- Holds the left side of a tilting camera at the angle set by hand, and cushions it.
- Datum: foot of a round spacer, 3.5 mm across and 8 high, standing between two plates; x forward, y left, z up.
- The camera's flat side lies at y -3. Its M2 pivot thread, 3.5 mm deep, is at x 16, z 3.5; the screw comes from the left.
- The lower plate has a 1.8 mm hole, 2 mm deep, at x 5, y -0.4, and ends at x 11.5.
- The camera slides in from the front and tilts 0 to 44°. A hood on it begins at x 21.8.
- Camera and hood weigh 12 g: about 3 N in a crash.
- Outdoors. 2,000 a year; soft plastics cannot be printed here.

Friction under one screw a side has to hold the angle, so the cheek is a soft pad squeezed between screw head and camera. TPU of 95 Shore A grips and cushions, and is moulded.

A 6.2 mm sleeve slides down over the spacer. Its bore is 0.15 mm under the spacer's size, with a coned mouth at the foot. A 1.7 mm peg in the lower plate stops the cheek turning about the spacer. The arm is 2.6 mm thick with a flat inner face, thinned to 1.8 mm in a panel behind the pivot. A 5 mm screw then enters 2.4 mm of the camera's thread. The toe ends at x 21.8, where the hood begins, and its inner edge is bevelled to lead the camera in.

A hard knock can still turn the camera.

CAD program (FreeCAD, mm):

```python
"""Left cheek. About its spacer; the flat inner face bears on the camera."""

import math

import FreeCAD as App
import Part
from FreeCAD import Vector

DECK = 35
LOWER_T = 2
M2_CLEAR = 2.2
SPACER_D = 3.5
LEAD_IN = 0.3
BULB_H = 10
CAGE_FLOOR, SPACER_L = DECK + BULB_H, 8
CAGE_LOW = CAGE_FLOOR + LOWER_T
SPACER_X, SPACER_Y, SLEEVE_D = (25.5, 67.5), 13, 6.2
STRETCH, SOFT_LEAD_IN, SOFT_DRAFT = 0.15, 0.6, 1  # the polyurethane pieces are so much smaller than what they grip
SLEEVE_BORE, SLEEVE_H = SPACER_D - STRETCH, SPACER_L
PIVOT = (83.5, CAGE_LOW + 3.5)
CAMERA_W = 20
CAMERA_FRONT = 5.8
CHEEK_T, CHEEK_PANEL = 2.6, 0.8
CHEEK_TOE = PIVOT[0] + CAMERA_FRONT - SPACER_X[1]
CHEEK_SIDE = [(0, 0, 0.1), (12.5, 0, 6), (CHEEK_TOE, -1.4, 0.6), (CHEEK_TOE, 0.4, 1.5), (19.8, 4.5, 8), (17.5, SLEEVE_H, 0.5), (0, SLEEVE_H, 0.1)]
CHEEK_PEG, CHEEK_PEG_D, CHEEK_PEG_H = (5, CAMERA_W / 2 + CHEEK_T - SPACER_Y), 1.7, 1.5  # clocks the cheek in the lower plate


def rounded(corners, y):
    """An upright face at y from corners (x, z, radius)."""
    points = [Vector(x, y, z) for x, z, _ in corners]
    arcs = []
    for i, corner in enumerate(points):
        radius = corners[i][2]
        before = (points[i - 1] - corner).normalize()
        after = (points[(i + 1) % len(points)] - corner).normalize()
        half = before.getAngle(after) / 2
        reach = radius / math.tan(half)
        middle = (before + after).normalize() * (radius / math.sin(half) - radius)
        arcs.append(Part.Arc(corner + before * reach, corner + middle, corner + after * reach))
    edges = []
    for arc, following in zip(arcs, arcs[1:] + arcs[:1]):
        edges.append(arc.toShape())
        edges.append(Part.LineSegment(arc.EndPoint, following.StartPoint).toShape())
    return Part.Face(Part.Wire(edges))


def prism(corners, z, height):
    """An upright prism from corners (x, y)."""
    points = [Vector(x, y, z) for x, y in corners]
    return Part.Face(Part.makePolygon(points + points[:1])).extrude(Vector(0, 0, height))


def peg(d, height, foot):
    """A peg that hangs from its foot."""
    stud = Part.makeCylinder(d / 2, height, foot, Vector(0, 0, -1))
    tip = [e for e in stud.Edges if abs(e.CenterOfMass.z - (foot.z - height)) < 1e-4]
    return stud.makeChamfer(LEAD_IN, tip)


def soft_bore(d, depth):
    """The room of a gripping bore that runs up from its coned mouth at z = 0."""
    bore = Part.makeCylinder(d / 2, depth)
    return bore.fuse(Part.makeCone(d / 2 + SOFT_LEAD_IN, d / 2, SOFT_LEAD_IN))


inner = CAMERA_W / 2 - SPACER_Y
pivot = (PIVOT[0] - SPACER_X[1], PIVOT[1] - CAGE_LOW)

cheek = rounded(CHEEK_SIDE, inner).extrude(Vector(0, CHEEK_T, 0))
sleeve = Part.makeCylinder(SLEEVE_D / 2, SLEEVE_H)
web = prism([(0, inner), (12, inner), (12, inner + CHEEK_T), (1, SLEEVE_D / 2 - 0.2), (0, 0)], 0, SLEEVE_H)
cheek = cheek.multiFuse([sleeve, web]).removeSplitter()

# the camera's way in
cheek = cheek.cut(prism([(CHEEK_TOE - 3.5, inner), (CHEEK_TOE, inner), (CHEEK_TOE, inner + SOFT_LEAD_IN)], -SLEEVE_H, 2 * SLEEVE_H))

panel = inner + CHEEK_T - CHEEK_PANEL
pocket = [(4, 1.4), (12, 2), (12, SLEEVE_H - 2), (4, SLEEVE_H - 1.4), (4, 1.4)]
pocket_floor = Part.makePolygon([Vector(x, panel, z) for x, z in pocket])
pocket_mouth = pocket_floor.makeOffset2D(SLEEVE_D * math.tan(math.radians(SOFT_DRAFT)), join=2).Wires[0]
pocket_mouth = pocket_mouth.translated(Vector(0, SLEEVE_D, 0))
cheek = cheek.cut(Part.makeLoft([pocket_floor, pocket_mouth], True, True))

cheek = cheek.cut(soft_bore(SLEEVE_BORE, SLEEVE_H))
cheek = cheek.fuse(peg(CHEEK_PEG_D, CHEEK_PEG_H, Vector(*CHEEK_PEG, 0))).removeSplitter()
cheek = cheek.cut(Part.makeCylinder(M2_CLEAR / 2, CHEEK_T + 2, Vector(pivot[0], inner - 1, pivot[1]), Vector(0, 1, 0)))

result = cheek
Part.show(result)
```
